A robot's bumper slides on two 12 mm steel rods, and this part guides one of them; 800 are needed a year. Measured from the middle of its foot, on a plate with 6.6 mm holes at x = ±33, the rod lies along y at z = 42; it must slide 30 mm toward +y, drift 20 mm to either side, swing 4 degrees either way about a vertical axis and return to the middle without grease, by means of a 25 mm square wedge on its inner end, which reaches from y = 40 to a 12 mm wide tip at y = 16 with 45 degree flanks. A 19 mm spring (18 to 44 N) on a 24 mm slide washer at y = -20 drifts with the rod and pushes on its 32 mm collar, which must strike this part after moving from y = -70 to -40, while an M8 x 1 switch at z = 14 watches a steel flag at y = 40 from 1 mm away.

The rod has to slide in two directions without grease, so I choose acetal. Features enter from several sides, which would need slides in a mould; at 800 a year I mill the part from bar.

- Block: 80 × 80 × 60 mm. Its outer face, at y = -40, stops the collar, and its inner face stops the plate behind the wedge.
- Slot: 52 × 12.5 mm, which is the rod plus 20 mm either way, with 0.5 mm of play in height.
- V seat: 45 degree flanks, open at the top, with 0.2 mm of play round the wedge. It centres the rod, and turns a sideways push into equal inward travel. The wedge bears above and below the slot.
- Spring pocket: 66 × 26 mm and 20 mm deep, so that spring and washer can drift with the rod.
- Switch: an 8 mm hole for its thread, opened to 10 mm behind for body and lead, with a 19 mm recess in front for a lock nut.
- Two 6.6 mm holes pass right through for long M6 screws, outside the slot.

CAD program (FreeCAD, mm):

```python
"""Bumper guide. About its foot, between the two screws; the spring lies at -y."""

import math

import FreeCAD as App
import Part
from FreeCAD import Vector

CLEAR = {3: 3.4, 4: 4.5, 5: 5.5, 6: 6.6, 8: 9}  # clearance holes
PLATE_T = 4  # the plate that this part stands on
CASTOR_H = 125
CHASSIS_TOP = CASTOR_H + PLATE_T
BUMPER_Z = 171
BUMPER_FLOAT = 20
ROD_D = 12
ROD_SLOT = 12.5
BLOCK_W = 80
BLOCK_L = 80
BLOCK_H = 60
BLOCK_PITCH = 66
BLOCK_HOLES = [(-BLOCK_PITCH / 2, 0), (BLOCK_PITCH / 2, 0)]
WEDGE_L = 24
WEDGE_PLAY = 0.2
VEE_HALF, VEE_R, VEE_Z = ROD_D / 2 + WEDGE_L + WEDGE_PLAY, 6.5, 27  # its seat: half width of the mouth, root radius, floor
SWITCH_D = 8
SWITCH_BORE = 10
SWITCH_Z = 14
SWITCH_THREAD = 16
SWITCH_RECESS_D, SWITCH_RECESS_L = 19, 5  # for its lock nut and a socket spanner
SPRING_POCKET, SPRING_POCKET_L = (26 + 2 * BUMPER_FLOAT, 26), 20
GUIDE_FACE = Vector(0, -BLOCK_L / 2, BUMPER_Z - CHASSIS_TOP)  # where the rod enters its guide
GUIDE_SLOT = (ROD_D + 2 * BUMPER_FLOAT, ROD_SLOT)


def slot(width, height, depth):
    """A slot with round ends, from the guide's face inwards."""
    r = height / 2
    c = width / 2 - r
    a, b = GUIDE_FACE + Vector(-c, 0, r), GUIDE_FACE + Vector(c, 0, r)
    d, e = GUIDE_FACE + Vector(c, 0, -r), GUIDE_FACE + Vector(-c, 0, -r)
    wire = Part.Wire([
        Part.LineSegment(a, b).toShape(),
        Part.Arc(b, GUIDE_FACE + Vector(c + r, 0, 0), d).toShape(),
        Part.LineSegment(d, e).toShape(),
        Part.Arc(e, GUIDE_FACE + Vector(-c - r, 0, 0), a).toShape(),
    ])
    return Part.Face(wire).extrude(Vector(0, depth, 0))


def vee_plan():
    """The wedge's seat; it runs out past the guide's inner end."""
    mouth, past = BLOCK_L / 2, 15
    apex = mouth - VEE_HALF
    t = VEE_R / math.sqrt(2)  # the root's arc meets the flanks here
    left, right = Vector(-t, apex + t, VEE_Z), Vector(t, apex + t, VEE_Z)
    root = Vector(0, apex + VEE_R * (math.sqrt(2) - 1), VEE_Z)
    far_right = Vector(VEE_HALF + past, mouth + past, VEE_Z)
    far_left = Vector(-VEE_HALF - past, mouth + past, VEE_Z)
    return Part.Face(Part.Wire([
        Part.Arc(left, root, right).toShape(),
        Part.LineSegment(right, far_right).toShape(),
        Part.LineSegment(far_right, far_left).toShape(),
        Part.LineSegment(far_left, left).toShape(),
    ]))


block = Part.makeBox(BLOCK_W, BLOCK_L, BLOCK_H, Vector(-BLOCK_W / 2, -BLOCK_L / 2, 0))
for size, depth in ((GUIDE_SLOT, BLOCK_L), (SPRING_POCKET, SPRING_POCKET_L)):
    block = block.cut(slot(*size, depth))
block = block.cut(vee_plan().extrude(Vector(0, 0, BLOCK_H)))

front = Vector(0, -BLOCK_L / 2, SWITCH_Z)
back = Vector(0, BLOCK_L / 2, SWITCH_Z)
inwards = Vector(0, 1, 0)
block = block.cut(Part.makeCylinder(SWITCH_D / 2, BLOCK_L, front, inwards))
block = block.cut(Part.makeCylinder(SWITCH_BORE / 2, BLOCK_L - SWITCH_THREAD, front, inwards))
block = block.cut(Part.makeCylinder(SWITCH_RECESS_D / 2, SWITCH_RECESS_L, back, -inwards))
for x, y in BLOCK_HOLES:
    block = block.cut(Part.makeCylinder(CLEAR[6] / 2, BLOCK_H, Vector(x, y, 0)))

result = block.removeSplitter()
Part.show(result)
```
